The floor of a small table-top drive unit carries its battery, and we must be able to change that battery without tools once the case is open.

Datum: the centre of the floor, x toward the front, y across.
- Two side plates stand at y ±39 to ±43 and are pulled together by tie bars. They must locate the floor and carry it.
- Front and rear walls stand on it, between 57 and 61 mm from the centre, and an inner wall at x -35 to -31.
- Battery: 37 mm along x, 73 across, 70 high, 400 g, centred at x = -9. A hook-and-loop strap, 12 mm wide and 1.2 thick, passes under the floor and over the battery at y = 3.
- Four glued feet, 12 mm across and 5 high, at x ±50, y ±29. The whole unit, 1.63 kg, stands on them.

The battery must not slide when the unit is carried. The unit stays indoors. 100 a year.

A flat plate does all of this, so I laser-cut it from 4 mm acrylic with no further machining. It is 122 mm long and reaches the outer faces of both end walls. Between the side plates it is 77.7 mm wide, which leaves 0.15 mm a side for assembly.

Two tabs on each long edge, 20 mm long, reach right through the side plates to 86 mm overall. They locate the floor. When the unit is lifted, they carry the battery's 4 N. When it stands on its feet, they carry all that hangs on the side plates: 1.63 kg less 0.40 for the battery and 0.05 for the floor, or about 12 N. That is 3 N a tab, and 0.04 MPa in shear on its 20 x 4 mm, which acrylic bears easily. The tie bars keep them engaged, so the floor needs no screws.

The strap passes through two slots, 16 x 3 mm, centred 20 mm before and behind the battery's middle. Their inner edges line up with the battery's faces, so the strap pulls straight down and holds it from sliding. The slots are 4 mm longer than the strap is wide, for easy threading. The strap's 1.2 mm under the floor stays well clear of the table on 5 mm feet.

CAD program (FreeCAD, mm):

```python
"""Base plate, with its underside at z = 0."""

import FreeCAD as App
import Part
from FreeCAD import Vector

CASE_W = 86
CASE_T = 4
TAB_PLAY = 0.15
WALL_X = 57
BATTERY = (37, 73, 70)
BATTERY_X = -9
BELT_W = 12
BELT_Y = 3
INSIDE_W = CASE_W - 2 * CASE_T

span = (-WALL_X - CASE_T, WALL_X + CASE_T)
tabs = ((-45, -25), (25, 45))  # from, to


def belt_slot(x, y, length, width):
    """A slot along y, centred on x, y."""
    r = width / 2
    h = length / 2 - r
    a, b = Vector(x + r, y - h, 0), Vector(x + r, y + h, 0)
    c, d = Vector(x - r, y + h, 0), Vector(x - r, y - h, 0)
    wire = Part.Wire([
        Part.LineSegment(a, b).toShape(),
        Part.Arc(b, Vector(x, y + h + r, 0), c).toShape(),
        Part.LineSegment(c, d).toShape(),
        Part.Arc(d, Vector(x, y - h - r, 0), a).toShape(),
    ])
    return Part.Face(wire).extrude(Vector(0, 0, CASE_T))


width = INSIDE_W - 2 * TAB_PLAY
plate = Part.makeBox(span[1] - span[0], width, CASE_T, Vector(span[0], -width / 2, 0))
plate = plate.multiFuse([Part.makeBox(b - a, CASE_W, CASE_T, Vector(a, -CASE_W / 2, 0)) for a, b in tabs])
plate = plate.removeSplitter()

for side in (-1, 1):
    plate = plate.cut(belt_slot(BATTERY_X + side * (BATTERY[0] + 3) / 2, BELT_Y, BELT_W + 4, 3))

result = plate
Part.show(result)
```
